Between a clamp's moving handle and its adjusting screw runs a toggle link in 6.1 kN of compression, needed 100,000 times a year. Measured from the knee rivet (5 mm shank, in a fork 6.4 mm wide) along the line to the tail's centre at 39.5 mm, a release lever's pivot eye lies 12.7 mm along and 7.1 mm below, reaching 3.1 mm toward the link. Just behind that eye, about 17 mm along, the locked lever bears on the link's lower edge, 4.4 mm below the line, with about 230 N, and so stops the toggle past centre. The tail slides and turns in a slot 5.4 mm wide under a flat roof 3.7 mm from its centre, pushes on the screw's flat 4.6 mm tip at about 25° to the link, and is kept in place by a 2.5 mm spring pin through its centre.

The tail must press on two flats, screw tip and roof, while the link swings. A round end of 3.6 mm radius about the pin does this at any angle and leaves 0.1 mm under the roof.

I fine-blank the link from 5 mm C45 plate, which runs in the 5.4 mm slot with 0.2 mm on each side. Plain blanking would leave the cut edge sloped and torn over much of its thickness, and the tail bears on that edge. It is hardened to 45 HRC, because the tail's contact is only a line.

A straight lower edge would pass the lever's eye by only about 0.1 mm, less than the play in the joints, so the bar is relieved there by about 1 mm. Behind the relief the edge drops to 4.4 mm below the line, where the lever bears.

The bar's narrowest section is then 6.7 × 5 mm and carries 6,100 / 33.5 = 180 MPa. Its middle lies 0.5 mm off the line of the push, and the lever's push, which the knee takes with 130 N at 12 mm, bends it the same way. That adds (6,100 × 0.5 + 130 × 12) / 37 = 125 MPa at the lower edge, 305 MPa in all. Across the pin's hole about 5 × 5 mm is left, at 6,100 / 25 = 245 MPa. C45 at 45 HRC yields above 1,000 MPa, so both hold.

The knee's eye has a 4 mm radius round a 5.2 mm hole. That wall is thin, but the link only pushes. Both holes are drilled, since they lie too near the edge to punch. The 2.5 mm one grips the spring pin. Edges are rounded by 0.4 mm so they slide without scraping.

CAD program (FreeCAD, mm):

```python
"""Link, drawn where it sits in the locked clamp.

The origin is the main rivet, on which the moving jaw turns, not the knee rivet; x runs along the screw, so the link rises at about 25 degrees.
"""

import math

import FreeCAD as App
import Part
from FreeCAD import Vector

KNEE = Vector(14.5, -14.2, 0)
AXIS_Y = 2.2
SHEET = 2
RIVET = (5, 4, 6.8, 1.8, SHEET)
RUN_PLAY = 0.2
HOLE = RIVET[0] + RUN_PLAY
SCREW_X = 96
SCREW_L = 42
LINK_T, LINK_EDGE = 5, 0.4
KNEE_R, TAIL_R = 4, 3.6
TAIL = Vector(SCREW_X - SCREW_L - TAIL_R, AXIS_Y, 0)
EYE_ARC, EYE_FLANK, TAIL_ARC, TAIL_FLANK = 180, 8, 155, 2.5
RELIEF = [(26.3, -11.9, 4), (29.8, -10.7, 3), (31.7, -11.2, 2)]  # clears the lever's eye
PIN_D = 2.5


def turn(v, degrees):
    """A flat vector turned counter-clockwise."""
    a = math.radians(degrees)
    return Vector(v.x * math.cos(a) - v.y * math.sin(a), v.x * math.sin(a) + v.y * math.cos(a), 0)


def link_body():
    """The link's bar between the knee's eye and the round tail."""
    normal = turn((TAIL - KNEE).normalize(), 90)
    back_tail = TAIL + normal * TAIL_R
    back_knee = KNEE + normal * KNEE_R
    along = (back_tail - back_knee).normalize()
    up = turn(along, 90)

    eye_centre = back_knee - up * KNEE_R
    eye_mid = eye_centre + turn(up, EYE_ARC / 2) * KNEE_R
    eye_end = eye_centre + turn(up, EYE_ARC) * KNEE_R
    tail_centre = back_tail - up * TAIL_R
    tail_mid = tail_centre + turn(up, -TAIL_ARC / 2) * TAIL_R
    tail_end = tail_centre + turn(up, -TAIL_ARC) * TAIL_R

    eye_corner = eye_end + turn(along * -1, EYE_ARC) * EYE_FLANK
    tail_corner = tail_end + turn(along, -TAIL_ARC) * TAIL_FLANK
    corners = [(eye_corner.x, eye_corner.y, SHEET), *RELIEF, (tail_corner.x, tail_corner.y, SHEET)]

    underside = Part.makePolygon([eye_end] + [Vector(x, y, 0) for x, y, _ in corners] + [tail_end])
    outline = Part.Wire(
        [
            Part.LineSegment(back_tail, back_knee).toShape(),
            Part.Arc(back_knee, eye_mid, eye_end).toShape(),
            *underside.Edges,
            Part.Arc(tail_end, tail_mid, back_tail).toShape(),
        ]
    )
    outline.translate(Vector(0, 0, -LINK_T / 2))
    body = Part.Face(outline).extrude(Vector(0, 0, LINK_T))
    for x, y, radius in corners:
        corner = Vector(x, y, 0)
        edge = min(body.Edges, key=lambda e: e.CenterOfMass.distanceToPoint(corner))
        body = body.makeFillet(radius, [edge])
    return body


link = link_body()
rims = [e for e in link.Edges if abs(abs(e.CenterOfMass.z) - LINK_T / 2) < 1e-6]
link = link.makeFillet(LINK_EDGE, rims)
for centre, diameter in ((KNEE, HOLE), (TAIL, PIN_D)):
    link = link.cut(Part.makeCylinder(diameter / 2, 2 * LINK_T, centre - Vector(0, 0, LINK_T)))

result = link
Part.show(result)
```
